This shaft takes the tool axis's drive from a motor behind a robot's elbow to a gear in the wrist, through the middle of a hollow shaft. Positions are in mm from the motor's flange.
- The motor's shaft ends at 38. A clamp coupling, bore 12 with a 4 mm keyway, lies from 43 to 64.
- Needle bearings without inner rings, for a 12 mm shaft, at 72–82 and 840–850, each with a lip seal beside it.
- A steady bush, bore 12, at 448–464.
- Mitre gear, bore 12 with a 4 mm keyway, at 899–918, with a 1 mm shim behind it at 898. It pushes back on the shim.
- Ball bearing 12 x 24 x 6 at 987–993; it locates the shaft both ways.
- A sealing cap begins at 996.
- 4,300 rpm; 9 N m at peak.
- All parts slide on from the ends.

Needles run straight on this shaft, so its surface must be hard and ground. Every other bore is 12 mm too. That lets me use bought hardened and ground shafting at one diameter, 956.5 mm long, and cut only grooves and keyways.

With no shoulders, circlips do the locating. Four grooves, 11.5 mm in diameter and 1.1 wide, hold the gear with its shim and the ball bearing on both sides. Two keyways for 4 x 4 x 16 keys serve coupling and gear. They are 2.5 deep; counting only the 9.5 mm left under them, 9 N m gives 53 MPa.

Whirling matters more than strength. On the end needles alone, 768 mm apart, a 12 mm bar whirls near 2,500 rpm. The steady bush makes two spans of under 390 mm. On rigid supports that would be about 9,600 rpm; a soft bush lowers it, so the margin over 4,300 is to be tested.

CAD program (CadQuery, mm):

```python
"""A6 core. z runs along the shaft toward the wrist; the motor's flange is at z = -286."""

import cadquery as cq

FOREARM = 820
ROLL_MOTOR_SHAFT = 38
A6_MOTOR_SEAT = -286
KEY = (4, 4, 16, 2.5, 1.8)
A6_CROSS = -165
GEAR_FRONT = 23
GEAR_SHOULDER = 43
CORE_BORE_SEAT, CORE_BORE_DEPTH = -106, 13
SHAFT_CLIP = {12: (1, 11.5, 1.1)}  # DIN 471: thickness, groove, its width


def clip_seat(d, z, way, table=SHAFT_CLIP):
    """The groove of a circlip that bears on the face at z and lies on that side of it."""
    return (table[d][1], *sorted((z, z + way * table[d][2])))


A6_APEX = FOREARM + A6_CROSS
CORE_BEARING = FOREARM + CORE_BORE_SEAT - CORE_BORE_DEPTH
D = 12
START, END = A6_MOTOR_SEAT + ROLL_MOTOR_SHAFT + 1, CORE_BEARING + 8.5
GROOVES = [
    clip_seat(D, A6_APEX - GEAR_SHOULDER, -1),
    clip_seat(D, A6_APEX - GEAR_FRONT, 1),
    clip_seat(D, CORE_BEARING, -1),
    clip_seat(D, CORE_BEARING + 6, 1),
]
KEYS = [-235, A6_APEX - GEAR_FRONT - 10]

result = (
    cq.Workplane("XY", origin=(0, 0, START))
    .circle(D / 2)
    .extrude(END - START)
    .faces("<Z or >Z")
    .edges()
    .chamfer(0.5)
)

for d, z0, z1 in GROOVES:
    ring = cq.Workplane("XY", origin=(0, 0, z0)).circle(d / 2 + 4).circle(d / 2).extrude(z1 - z0)
    result = result.cut(ring)

for z in KEYS:
    key_floor = cq.Plane(origin=(D / 2 - KEY[3], 0, z), xDir=(0, 0, 1), normal=(1, 0, 0))
    result = result.cut(cq.Workplane(key_floor).slot2D(KEY[2], KEY[0]).extrude(KEY[1]))
```
